A technician draws a 1.34 kg power supply out of its rack by this grip, with up to 100 N. It folds away when not in use.

Datum is the pivot axis, which runs across the unit. Two ears carry it, their inner faces 74 apart. At each ear a Ø3 rivet shoulder with a Ø4.6, 90° countersunk head holds the grip, and a spring washer needs a gap of 0.5.

Stowed, the grip must stay within 20 below the axis and 9 in front of it; the inlet's rim is 7 behind. The cord plug, 28 wide and 20 high, is centred 18.4 left of the middle and 4.6 below the axis, and must stay free. The ears reach 5.5 below the axis.

Swung up 90°, the grip is pulled straight away from the axis. We need 100,000 a year.

The plug stands between the ears, so the grip is a U: two thin arms beside the plug and a bar beneath it. The bar lies between 16.1 and 19.7 below the axis, which leaves 1.5 under the plug.

With 100 N at mid-span and hinged ends, the bar sees 100 × 71 / 4 = 1,775 N·mm. A section 3.6 × 8, less draft and rounding, gives about 115 MPa. Aluminium A380 yields near 160, so it can be die-cast, which suits the volume and the rounded corners.

The arms are 2 thick and 73 over their outer faces, leaving the 0.5 washer gaps. Below the ears the U widens to 75.6. The arm ends are round about the pivot.

The casting parts through its middle, with 1.5° draft both ways. The Ø3.2 pivot holes are drilled afterwards and countersunk from inside, so the rivet heads stay out of the plug's way. The grip is painted.

CAD program (FreeCAD, mm):

```python
"""Handle."""

import math

import FreeCAD as App
import Part
from FreeCAD import Vector

WIDTH = 76
BASE_T = 1.0
INSIDE = WIDTH / 2 - BASE_T
PIVOT_Z = 20
ARM_T, HANDLE_DEPTH, BAR_T, BAR_Z, WASHER_GAP = 2, 8, 3.6, 0.3, 0.5
ARM_OUT = INSIDE - WASHER_GAP
PIVOT_HOLE = 3.2
PIVOT_HEAD = 4.6


def rounded(*corners):
    """A polygon; a corner's third number is its radius."""
    points = [Vector(corner[0], 0, corner[1]) for corner in corners]
    bends = []
    for corner, last, point, following in zip(corners, points[-1:] + points, points, points[1:] + points[:1]):
        if len(corner) < 3:
            bends.append([point])
            continue
        radius = corner[2]
        back = (last - point).normalize()
        ahead = (following - point).normalize()
        half_angle = back.getAngle(ahead) / 2
        reach = radius / math.tan(half_angle)
        middle = (back + ahead).normalize() * (radius / math.sin(half_angle) - radius)
        bends.append([point + back * reach, point + middle, point + ahead * reach])

    edges = []
    for i, bend in enumerate(bends):
        edges.append(Part.LineSegment(bends[i - 1][-1], bend[0]).toShape())
        if len(bend) == 3:
            edges.append(Part.Arc(*bend).toShape())
    return Part.Wire(edges)


drilled = True

inner, bottom, top = ARM_OUT - ARM_T, BAR_Z - PIVOT_Z, HANDLE_DEPTH / 2


def outline(inset):
    """The handle's outline, drawn in by inset except at the arms' open ends."""
    inside, arm, side = inner + inset, ARM_OUT - inset, WIDTH / 2 - 0.2 - inset
    slope = math.atan2(side - arm, 11.5 - 7.6)
    drop = inset * math.tan(slope / 2)
    half = [
        (inside, top + 1),
        (inside, bottom + BAR_T - inset, 1.2 + inset),
        (arm, top + 1),
        (arm, bottom + 11.5 - drop, 6 + inset),
        (side, bottom + 7.6 - drop, 5 - inset),
        (side, bottom + inset, 6.2 - inset),
    ]
    right = half[1::-1] + half[2:]
    return rounded(*right, *[(-x, *rest) for x, *rest in right[::-1]])


draft = HANDLE_DEPTH / 2 * math.tan(math.radians(1.5))
front = outline(draft).translated(Vector(0, -HANDLE_DEPTH / 2, 0))
handle = Part.makeLoft([outline(0), front], True, True)
front_face = min(handle.Faces, key=lambda face: face.CenterOfMass.y)
handle = handle.makeFillet(0.7, front_face.Edges)
handle = handle.fuse(handle.mirror(Vector(0, 0, 0), Vector(0, 1, 0))).removeSplitter()

end_radius = top + 0.01
end_arc = Part.Arc(
    Vector(-WIDTH, -end_radius, 0), Vector(-WIDTH, 0, end_radius), Vector(-WIDTH, end_radius, 0)
).toShape()
end_sides = Part.makePolygon([
    Vector(-WIDTH, end_radius, 0),
    Vector(-WIDTH, HANDLE_DEPTH, 0),
    Vector(-WIDTH, HANDLE_DEPTH, 2 * top),
    Vector(-WIDTH, -HANDLE_DEPTH, 2 * top),
    Vector(-WIDTH, -HANDLE_DEPTH, 0),
    Vector(-WIDTH, -end_radius, 0),
])
arm_ends = Part.Face(Part.Wire([end_arc] + end_sides.Edges)).extrude(Vector(2 * WIDTH, 0, 0))
handle = handle.cut(arm_ends)

if drilled:
    for side in (-1, 1):
        origin, outward = Vector(side * inner, 0, 0), Vector(side, 0, 0)
        hole = Part.makeCylinder(PIVOT_HOLE / 2, ARM_T + 1, origin, outward)
        head = Part.makeCone(PIVOT_HEAD / 2, PIVOT_HOLE / 2, (PIVOT_HEAD - PIVOT_HOLE) / 2, origin, outward)
        handle = handle.cut(hole.fuse(head))

result = handle.removeSplitter()
Part.show(result)
```
